- Holds a spring balancer out beside a robot's turret. The balancer keeps the hoses and a laser fibre off the arm.
- Datum: the corner where this part meets a short stub of 40 × 40 × 4 steel angle. Seen square to the stub's lower, flat leg, the run turns 60° there, toward that leg's free edge, so that the heels meet on the outside; the stub's end is already cut to half that angle.
- A Ø10 steel rod starts 440 mm from the corner, runs along this part for at least 80 mm and goes on beyond it.
- The balancer hangs from the rod 595 mm from the corner. It weighs 0.7 kg and carries up to 3 kg.
- A plate for cable ties, 210 × 60 × 3, lies flat underneath, near the far end.
- It swings with the turret, indoors.
- 200 a year.

The load is small: 3.7 × 9.81 × 0.595 ≈ 22 N m at the corner, and the angle, rod and plate, 1.8 kg together, add 6 N m. A 40 × 40 × 4 angle has a section modulus of about 1,550 mm³ about an axis along a leg. Under a load in line with one leg it also bends sideways, which leaves about 1,200 mm³. So it sees 28,000 / 1,200 ≈ 23 MPa, a tenth of S235's yield, and keeps plenty for the turret's jerks. A tube would do as well, but the angle matches the stub leg for leg. Its inner corner also cradles the rod, which can be welded along both legs, and its flat underside seats the plate.

S235 bar is sawn to 530 mm along the heel, which laps the rod by 90 mm. One end is mitred at 30°, half of the 60° turn, so both angles meet on a common face. The other end is square. No drilling or bending is needed.

The part in CadQuery (millimetres):

```python
"""Boom."""

import math
import cadquery as cq

ANGLE, ANGLE_WALL = 40, 4
BOOM_TURN = 60
BOOM = 530
length = BOOM
start = BOOM_TURN / 2

bar = (
    cq.Workplane("YZ")
    .polyline([(0, 0), (ANGLE, 0), (ANGLE, ANGLE_WALL), (ANGLE_WALL, ANGLE_WALL), (ANGLE_WALL, ANGLE), (0, ANGLE)])
    .close()
    .extrude(length)
)

# mitre at the start
mitre = (
    cq.Workplane("XY")
    .polyline([(0, 0), (ANGLE * math.tan(math.radians(start)), ANGLE), (0, ANGLE)])
    .close()
    .extrude(ANGLE)
)

result = bar.cut(mitre)
```
